- Bears on the side of a cutter's jaw and keeps its blade close to the opposite one.
- Sits in a pocket of the frame plate, 62.2 wide, closed at one end with 7.1 mm corners and open at the other.
- From the pocket's floor to the jaw's steel track is 18.7 mm. A running gap of 0.25 is wanted, and shims of 0.3 to 0.9 are available.
- The plate has two 11 mm holes, 35 apart, on a line 14.1 mm from the closed end. Screw heads seat 16.3 mm behind the floor.
- The track covers 28 mm from the closed end.
- Slow sliding over 27.5° with grit and some grease. Rare overload of 145 kN.
- Replaced on site without removing the jaw. 300 a year, plus spares.

This is the piece that should wear, so it is bronze against the jaw's steel. It is a plain block, milled from bar.

At 62 x 28 mm it fills the pocket's width and the track. After chamfers and screw holes about 1,370 mm² bears, so the rare 145 kN gives 106 MPa.

The thickness of 18 mm leaves 0.7 mm in the pocket for a 0.46 mm shim and the running gap. As the pad wears, a thicker shim brings it back.

Two M10 threads, 35 mm apart, take screws from outside the frame, so no head lies in the sliding face. An M10 x 30 screw gets 13 mm of thread and ends nearly 5 mm below that face. With both screws out, the pad slides from the pocket's open end. The corners are rounded by 7 mm to seat at the closed end, and a 1 mm chamfer round the working face leads it onto the track.

The part in FreeCAD (millimetres):

```python
"""Guide pad."""

import FreeCAD as App
import Part
from FreeCAD import Vector

GUIDE = (62, 28, 18)
GUIDE_CORNER = 7
GUIDE_PITCH = 35
GUIDE_TAP = 10
GUIDE_HOLES = [(GUIDE_PITCH / 2, 0), (-GUIDE_PITCH / 2, 0)]

length, width, height = GUIDE
pad = Part.makeBox(length, width, height, Vector(-length / 2, -width / 2, 0))

corners = [e for e in pad.Edges if abs(e.CenterOfMass.z - height / 2) < 0.01]
pad = pad.makeFillet(GUIDE_CORNER, corners)

top = [e for e in pad.Edges if e.CenterOfMass.z > height - 0.01]
pad = pad.makeChamfer(1, top)

# M10 holes, tapped through the plate
for x, y in GUIDE_HOLES:
    pad = pad.cut(Part.makeCylinder(GUIDE_TAP / 2, height + 2, Vector(x, y, -1)))

result = pad
Part.show(result)
```
